Lower chassis of a 1.3 kg radio-controlled toy truck; 50,000 a year. Coordinates in mm: x across, y rearward, z above ground, front axle at y=0.

- Upper covers meet it at z=50; 2.6 mm screws at (±37,−27), (±35,49.5), (±34,105), (±30,235.5).
- Steering knuckles: 4 mm lower pins at (±65,0), shoulders at z=35. Tie-rod lugs stop at x=±40.2.
- Rear axle housings, clamped at y=210, z=50: radius 18.5 right, 19 left. Their gearbox stands between x=−36 and −8.
- Battery 70x38x20, from below, middle (−4,141.5), with its 5.2x20x10.2 plug beside it at x=35.9; door screw M3 at (0,113). Board at z=50, holes (±26,126), (±26,157).
- Steering tray at z=48.2, screws (−5,−19), (19,−17); its motor's 10 mm tail boss at (−22.5,−15), z=23.2.
- Trim peg 8.2 mm with 8x1.5 O-ring at (16.5,0).
- Lift gearbox feet (−19.5,40), (26,96), z=28; its case stands on the floor from y=23 to 104. Bumper bracket underneath: (±24,−27.2), (0,−9).
- 40 N per wheel; 12 mm sills pass underneath; drive motor at y=179 needs air.

One piece has to position the steering, both gearboxes, the battery and the board, so I mould it in ABS, which is stiff and shrinks evenly. The volume pays for the tool.

The top edge lies at z = 50, through both axle lines. Front axle housings and rear clamps are then open half rounds, and the whole tub leaves a two-part mould without slides. Walls and floor are 2 mm, with 1 degree of draft; the floor's underside at z = 20 clears the sills.

The battery bay is a box that opens downward. Its draft runs against that of the tub's sides, which therefore grow from 2.5 mm at the floor to 3.3 mm at the bay's roof; a faint sink may show there. Its roof at 44.3 mm leaves room for the board's posts above. Screws for the covers enter from below through hollow posts that sink their heads.

The trim peg's O-ring sits in a 10.6 mm bore: (10.6 - 8.2) / 2 = 1.2 mm for a 1.5 mm cord, a 20 % squeeze. A 1 mm lead-in keeps the edge from cutting it. Slots under the drive motor let air in.

The part in CadQuery (millimetres):

```python
"""Tub."""

import cadquery as cq
from math import acos, cos, degrees, radians, sin, tan

WALL, SKIN, CASE, RIB = 2, 1.8, 1.5, 1.1  # walls and floor; battery door and its ledge; battery bay and the lift gearbox's ribs; other ribs at their tips
DRAFT, PIN_DRAFT = 1, 0.6
PLAY = 0.2
SCREW, SMALL_SCREW, PILOT, SMALL_PILOT = 2.6, 2.2, 2.1, 1.8  # tapping screws, and their holes at the mouth
SPIGOT, WELL_FLOOR = 1.2, 1.6  # a boss enters its well by SPIGOT and so locates the two halves
TYRE_D = 100
AXLE_Z = TYRE_D / 2
WHEELBASE = 210
HALF, NOSE, TAIL, FLOOR = 42.5, -32, 242, 20
INNER_FLOOR = FLOOR + WALL
AXLE_TUBE_R, AXLE_TUBE_STEP, AXLE_TUBE_END = 19.5, 56, 70
FRONT_SCREWS = [(s * x, y) for x, y in ((37, -27), (35, 49.5)) for s in (-1, 1)]
COVER_SCREWS = [(s * x, y) for x, y in ((34, 105), (30, 235.5)) for s in (-1, 1)]
BAY_X, BAY_FRONT, BAY_REAR, BAY_TOP = 39.5, 122, 161, 44.3
PACK_Z = 24
PLUG = (5.2, 20, 10.2)
PLUG_X = 35.9
BAY_WINDOW = (33, 39, 134, 146)
VENTS = [(-4, 26, y, y + 2.2) for y in (169, 173.5, 178, 182.5, 187)]  # in the floor, under the drive motor
DOOR_TABS = (-22, 22)
DOOR_SCREW = (0, 113)
DOOR_TOP = FLOOR + SKIN
DOOR_THREAD = 3
DOOR_CLIP = (2.3, 6, 0.6)
DOOR_NUT, DOOR_NUT_Z, NUT_ROOF = (5.5, 2.4), 27, 30.5  # the M3 nut lies in a pocket that the lift case closes
ARM_LANE, LEFT_LANE, WIRE_COMBS = -24.8, -27.6, (58, 84)  # the wires' ways along the tub, and the ribs that hold them
BOARD_Y = 141.5
BOARD_Z = 50
BOARD_HOLES = [(x, y) for x in (-26, 26) for y in (-15.5, 15.5)]
BRACKET_SCREWS = [(-24, -27.2), (24, -27.2), (0, -9)]
KINGPIN_X = 65
KINGPIN_D = 4
KNUCKLE_H = 15
STEER_ARM = 15
LOCK_X = 40.2
ROD_Z = 44.9
STEER_M, STEER_TEETH = 0.5, (10, 50, 10, 80)  # 40:1
STEER_GEAR = (-STEER_M * sum(STEER_TEETH[2:]) / 2, 0)
STEER_MOTOR = (STEER_GEAR[0], -STEER_M * sum(STEER_TEETH[:2]) / 2)
TRAY_Z = 48.2
STEER_SCREWS = [(-5, -19), (19, -17)]
TRIM, TRIM_D, TRIM_RANGE, TRIM_STOP, TRIM_SEAT, TRIM_RING = (16.5, 0), 8.2, 60, 8, 25, (8, 1.5)
RING_LEAD, RING_LEAD_ANGLE = 1, 20  # the lead-in for the trim's O-ring, on its gland and on the peg, to ISO 3601-2
RING_FLARE = RING_LEAD * tan(radians(RING_LEAD_ANGLE))
MOTORS = {130: (20, 15, 25, (6, 1.6), (10, 2), (2, 9.5)), 260: (24, 18.3, 27, (6, 1.5), (10, 2), (2, 13)), 380: (28, 28, 38, (10, 2), (10, 3), (2.3, 11))}


def polar(r, angle, at=(0, 0)):
    return at[0] + r * cos(radians(angle)), at[1] + r * sin(radians(angle))


REAR_AXLE = (WHEELBASE, AXLE_Z)
DRIVE_SPLIT = -22
DRIVE_DEPTH = 14
DRUM_R = 19
LIFT_ENDS = (23, 104)
LIFT_LUGS = [(-19.5, 40), (26, 96)]


def pad(x0, x1, y0, y1, z0, z1, draft=DRAFT, r=0):
    """A block that has these sizes at z0 and tapers toward z1; r rounds its upright edges."""
    w, l = abs(x1 - x0), abs(y1 - y0)
    if draft < 0:  # start from the wide end
        grow = 2 * abs(z1 - z0) * tan(radians(-draft))
        w, l, z0, z1, draft = w + grow, l + grow, z1, z0, -draft
    sketch = cq.Sketch().rect(w, l)
    if r:
        sketch = sketch.vertices().fillet(r)
    return cq.Workplane(origin=((x0 + x1) / 2, (y0 + y1) / 2, z0)).placeSketch(sketch).extrude(z1 - z0, taper=draft)


def rib(x0, x1, y0, y1, root, tip):
    """A rib that has these sizes at its tip."""
    return pad(x0, x1, y0, y1, tip, root, -PIN_DRAFT)


def pegs(points, d, z0, z1, draft=PIN_DRAFT):
    """Round pegs, d across at z0, that taper toward z1."""
    h = abs(z1 - z0)
    way = cq.Vector(0, 0, 1 if z1 > z0 else -1)
    solids = []
    for x, y in points:
        at = cq.Vector(x, y, z0)
        if draft:
            solids.append(cq.Solid.makeCone(d / 2, d / 2 - h * tan(radians(draft)), h, at, way))
        else:
            solids.append(cq.Solid.makeCylinder(d / 2, h, at, way))
    return cq.Workplane().newObject(solids)


def holes(points, d, z0, z1, draft=0):
    return pegs(points, d, z0, z1, draft)


def wells(body, points, face, seam):
    """Hollow posts from an outer face to the seam: a socket for the boss, a floor, and the screw's head sunk behind it."""
    return (
        body.union(pegs(points, 2 * SCREW + 3.2, seam, face + 1, -PIN_DRAFT))
        .cut(holes(points, 2 * SCREW + 0.6, seam - (SPIGOT + WELL_FLOOR), face - 2, -PIN_DRAFT))
        .cut(holes(points, SCREW + 0.3, seam, face))
        .cut(holes(points, 2 * SCREW + PLAY, seam - SPIGOT, seam, -5))
    )


def tube_section(x, r, w):
    """A taut band round the axle tube and the steering arm's end, drawn at x and inset by w."""
    a, b, arm = r - w, 10 - w, STEER_ARM - 0.5
    t = degrees(acos((a - b) / arm))
    return (
        cq.Workplane("YZ", origin=(x, 0, AXLE_Z))
        .moveTo(*polar(a, t))
        .threePointArc((-a, 0), polar(a, -t))
        .lineTo(*polar(b, -t, (arm, 0)))
        .threePointArc((arm + b, 0), polar(b, t, (arm, 0)))
        .close()
    )


def tube_body(x, w):
    straight = tube_section(x - w, AXLE_TUBE_R, w).extrude(AXLE_TUBE_STEP - x)
    ends = [tube_section(AXLE_TUBE_STEP - w, AXLE_TUBE_R - 0.6, w), tube_section(AXLE_TUBE_END + 1, AXLE_TUBE_R - 2, w)]
    return straight, cq.Workplane(obj=cq.Solid.makeLoft([e.val() for e in ends], True))


def axle_tube(x):
    """The lower half of both front axle housings, with the kingpins' seats."""
    outer, outer_end = tube_body(x, 0)
    inner, inner_end = tube_body(x, WALL)
    return (
        outer.union(outer_end)
        .cut(inner)
        .cut(inner_end)
        .cut(pad(AXLE_TUBE_STEP + 0.5, 80, -30, -7, AXLE_Z, AXLE_Z - 21))
        .intersect(pad(x - 1, AXLE_TUBE_END, -25, 30, AXLE_Z, AXLE_Z - 21))
        .union(pegs([(KINGPIN_X, 0)], 8, AXLE_Z - (KNUCKLE_H + 0.15), AXLE_Z - 18.6, -3))
        .cut(holes([(KINGPIN_X, 0)], KINGPIN_D + PLAY, AXLE_Z, AXLE_Z - 21))
        .mirror("YZ", union=True)
    )


def drum_notch(s):
    """The tub and the cover clamp the rear axle housings between them."""
    r = DRUM_R - (abs(s * (HALF - WALL - 0.6) - DRIVE_SPLIT) - DRIVE_DEPTH) * tan(radians(PIN_DRAFT))
    return cq.Workplane(obj=cq.Solid.makeCylinder(r + 0.03, HALF + 1 - 38.5, cq.Vector(s * 38.5, *REAR_AXLE), cq.Vector(s, 0, 0)))


def door_plate(half, front, rear, neck, ear, z0, z1, r=0, ear_r=0):
    """A drafted plate with an ear for the screw in the middle of its front; ear is (half width, y) at the ear's tip."""
    tip, y = ear
    lap = 2
    root = neck + lap * (neck - tip) / (front - y)
    sketch = cq.Sketch().polygon([(-tip, y), (tip, y), (root, front + lap), (-root, front + lap), (-tip, y)])
    if ear_r:
        sketch = sketch.vertices("<Y").fillet(ear_r)
    return pad(-half, half, front, rear, z0, z1, r=r).union(
        cq.Workplane(origin=(0, 0, z0)).placeSketch(sketch).extrude(z1 - z0, taper=DRAFT)
    )


def trim_gland():
    """Its straight bore squeezes the trim's O-ring by a fifth, under a lead-in with rounded edges."""
    r, outside = TRIM_D / 2 + 0.8 * TRIM_RING[1], 7.1
    lead, mouth = (r, TRIM_SEAT - RING_LEAD), (r + RING_FLARE, TRIM_SEAT)
    profile = (
        cq.Sketch()
        .polygon([(r, INNER_FLOOR), (outside, INNER_FLOOR), (outside, TRIM_SEAT), mouth, lead, (r, INNER_FLOOR)])
        .vertices(cq.selectors.NearestToPointSelector((*lead, 0)))
        .fillet(0.5)
        .reset()
        .vertices(cq.selectors.NearestToPointSelector((*mouth, 0)))
        .fillet(0.2)
    )
    return cq.Workplane("XZ", origin=(*TRIM, 0)).placeSketch(profile).revolve(360, (0, 0, 0), (0, 1, 0))


body = pad(-HALF, HALF, NOSE, TAIL, AXLE_Z, FLOOR, r=3).faces("<Z").edges().fillet(2)
for s in (-1, 1):  # corner posts
    body = body.union(pad(s * 34, s * (HALF - 0.3), NOSE - 6, NOSE + 1.5, AXLE_Z, FLOOR + 4, r=1))
    body = body.cut(pad(s * 36.2, s * (HALF - 2.5), NOSE - 3.9, NOSE - 0.2, FLOOR + 4, AXLE_Z - WALL, PIN_DRAFT))
# Frame of the nose panel
body = body.union(pad(-29, 29, NOSE - 1.2, NOSE + 1, AXLE_Z, 41.5, 2))
body = body.union(pad(-26, 26, NOSE - 0.5, NOSE + 1, 41.5, 37, 2))
body = body.cut(pad(-HALF + WALL, HALF - WALL, NOSE + WALL, TAIL - WALL, AXLE_Z, INNER_FLOOR, r=1.5))
body = body.union(axle_tube(HALF - WALL + 0.3))
for s in (-1, 1):  # openings for the tie rod
    x0, x1 = sorted((s * (HALF - WALL - 0.8), s * (HALF + 1)))
    body = body.cut(tube_section(x0, AXLE_TUBE_R, WALL).extrude(x1 - x0))
for s in (-1, 1):
    body = body.cut(drum_notch(s))
for s in (-1, 1):  # the tie rod lies on these, and its lugs stop against them at full lock
    body = body.union(rib(s * LOCK_X, s * (LOCK_X + 1.7), 6, 21, 32, ROD_Z - 0.1))

# Battery bay, open underneath
body = body.union(
    cq.Workplane("YZ")
    .polyline([
        (BAY_FRONT - CASE, INNER_FLOOR),
        (BAY_REAR + CASE, INNER_FLOOR),
        (BAY_REAR + CASE - 0.4, BAY_TOP + CASE),
        (BAY_FRONT - CASE + 0.4, BAY_TOP + CASE),
    ])
    .close()
    .extrude(HALF - 1, both=True)
)
body = body.union(door_plate(HALF - 1, BAY_FRONT - 4.3, BAY_FRONT, 10, (6.8, DOOR_SCREW[1] - 7.3), INNER_FLOOR, DOOR_TOP + SKIN))  # the door lies flush, against this ledge
body = body.cut(pad(-BAY_X, BAY_X, BAY_FRONT, BAY_REAR, FLOOR, BAY_TOP, r=1))
body = body.cut(door_plate(BAY_X, BAY_FRONT - 2.5, BAY_REAR, 9, (5.5, DOOR_SCREW[1] - 5.5), FLOOR, DOOR_TOP, r=1, ear_r=3))
body = body.union(pegs([DOOR_SCREW], 9.6, NUT_ROOF - 0.2, DOOR_TOP + SKIN, -DRAFT))
nut_flats = DOOR_NUT[0] + 0.1 + 2 * (NUT_ROOF - DOOR_NUT_Z) * tan(radians(PIN_DRAFT))
body = body.cut(
    cq.Workplane(origin=(*DOOR_SCREW, NUT_ROOF))
    .polygon(6, nut_flats / cos(radians(30)))
    .extrude(DOOR_NUT_Z - NUT_ROOF, taper=PIN_DRAFT)
)
body = body.cut(holes([DOOR_SCREW], DOOR_CLIP[1] + 0.5, DOOR_TOP, DOOR_TOP + 1.2))
body = body.cut(holes([DOOR_SCREW], DOOR_THREAD + 0.3, DOOR_TOP, DOOR_NUT_Z))
for x in DOOR_TABS:
    body = body.cut(pad(x - 5, x + 5, BAY_REAR - 1.5, BAY_REAR + 3, BAY_TOP + CASE, INNER_FLOOR))
body = body.cut(pad(*BAY_WINDOW, BAY_TOP + CASE, BAY_TOP, 0, r=0.5))
body = body.union(rib(PLUG_X - PLUG[0] / 2 - 0.4 - RIB, PLUG_X - PLUG[0] / 2 - 0.4, BOARD_Y - PLUG[1] / 2, BOARD_Y + PLUG[1] / 2, BAY_TOP + 0.5, PACK_Z))
for s in (-1, 1):  # a niche for the plug, which comes out downward with the pack
    body = body.union(rib(BAY_X - 1.8, BAY_X + 0.5, BOARD_Y + s * (PLUG[1] / 2 + 0.3), BOARD_Y + s * (PLUG[1] / 2 + 0.3 + RIB), BAY_TOP + 0.5, PACK_Z))
    body = body.union(rib(BAY_X - 1.8, BAY_X + 0.5, BOARD_Y + s * 8.8, BOARD_Y + s * (PLUG[1] / 2 + 0.5), BAY_TOP + 0.5, PACK_Z + PLUG[2] + 0.2))
# Screw bosses with cored pilot holes and a lead-in
board_screws = [(x, BOARD_Y + y) for x, y in BOARD_HOLES]
body = body.union(pegs(board_screws, 2 * SMALL_SCREW, BOARD_Z, BAY_TOP + CASE, -PIN_DRAFT))
body = body.cut(holes(board_screws, SMALL_PILOT, BOARD_Z, BAY_TOP + CASE - 3, PIN_DRAFT))
body = body.cut(holes(board_screws, SMALL_SCREW, BOARD_Z, BOARD_Z - 0.5, 35))

# Wells and bosses
for x, y in COVER_SCREWS[2:]:  # webs that join the rear wells to the wall
    body = body.union(rib(x - 3.4, x + 3.4, y, y + 5, INNER_FLOOR, AXLE_Z))
body = wells(body, FRONT_SCREWS + COVER_SCREWS, FLOOR, AXLE_Z)
body = wells(body, STEER_SCREWS, FLOOR, TRAY_Z)
body = body.union(pegs(BRACKET_SCREWS, 2 * SCREW, FLOOR + 7, INNER_FLOOR, -PIN_DRAFT))
body = body.cut(holes(BRACKET_SCREWS, PILOT, FLOOR, FLOOR + 7, PIN_DRAFT))
body = body.union(pegs(LIFT_LUGS, 2 * SCREW, FLOOR + 8, INNER_FLOOR, -PIN_DRAFT))
body = body.cut(holes(LIFT_LUGS, PILOT, FLOOR + 8, FLOOR, PIN_DRAFT))
body = body.union(pegs([STEER_MOTOR], 13.4, INNER_FLOOR, TRAY_Z - MOTORS[130][2], 0))  # the steering motor stands on this ring
body = body.cut(holes([STEER_MOTOR], MOTORS[130][4][0] + PLAY, TRAY_Z - MOTORS[130][2], INNER_FLOOR - 0.9))
body = body.union(trim_gland())
body = body.cut(holes([TRIM], TRIM_D + PLAY, FLOOR, INNER_FLOOR))
body = body.union(pegs([polar(TRIM_STOP, s * (TRIM_RANGE + 16), TRIM) for s in (-1, 1)], 2.4, INNER_FLOOR, TRIM_SEAT + 2, 0))
for vent in VENTS:
    body = body.cut(pad(*vent, FLOOR, INNER_FLOOR, 3))
for y in WIRE_COMBS:
    body = body.union(rib(LEFT_LANE - 2.6, ARM_LANE + 2.2, y, y + RIB, INNER_FLOOR, 41))
    for x, slot in ((ARM_LANE, 1), (LEFT_LANE, 1.6)):
        body = body.cut(pad(x - slot / 2, x + slot / 2, y - 1, y + 2, 32.5, 41, -PIN_DRAFT))

# Ribs that locate the lift and drive cases and stiffen the floor
for y, out in zip(LIFT_ENDS, (-1, 1)):
    body = body.union(rib(-10, 14, y + out * 0.15, y + out * (0.15 + CASE), INNER_FLOOR, NUT_ROOF - 0.5))
for x in (DRIVE_SPLIT - DRIVE_DEPTH - 0.3 - RIB, DRIVE_SPLIT + DRIVE_DEPTH + 0.3):
    body = body.union(rib(x, x + RIB, 203, 222, INNER_FLOOR, 29))
for y in (198, 212, 226):
    body = body.union(rib(DRIVE_SPLIT + DRIVE_DEPTH + 0.8, HALF - 1.5, y, y + RIB, INNER_FLOOR, 27))
for y in (30, 90):
    for s in (-1, 1):
        body = body.union(rib(s * 29, s * (HALF - 1.5), y, y + RIB, INNER_FLOOR, 28))

result = body
```
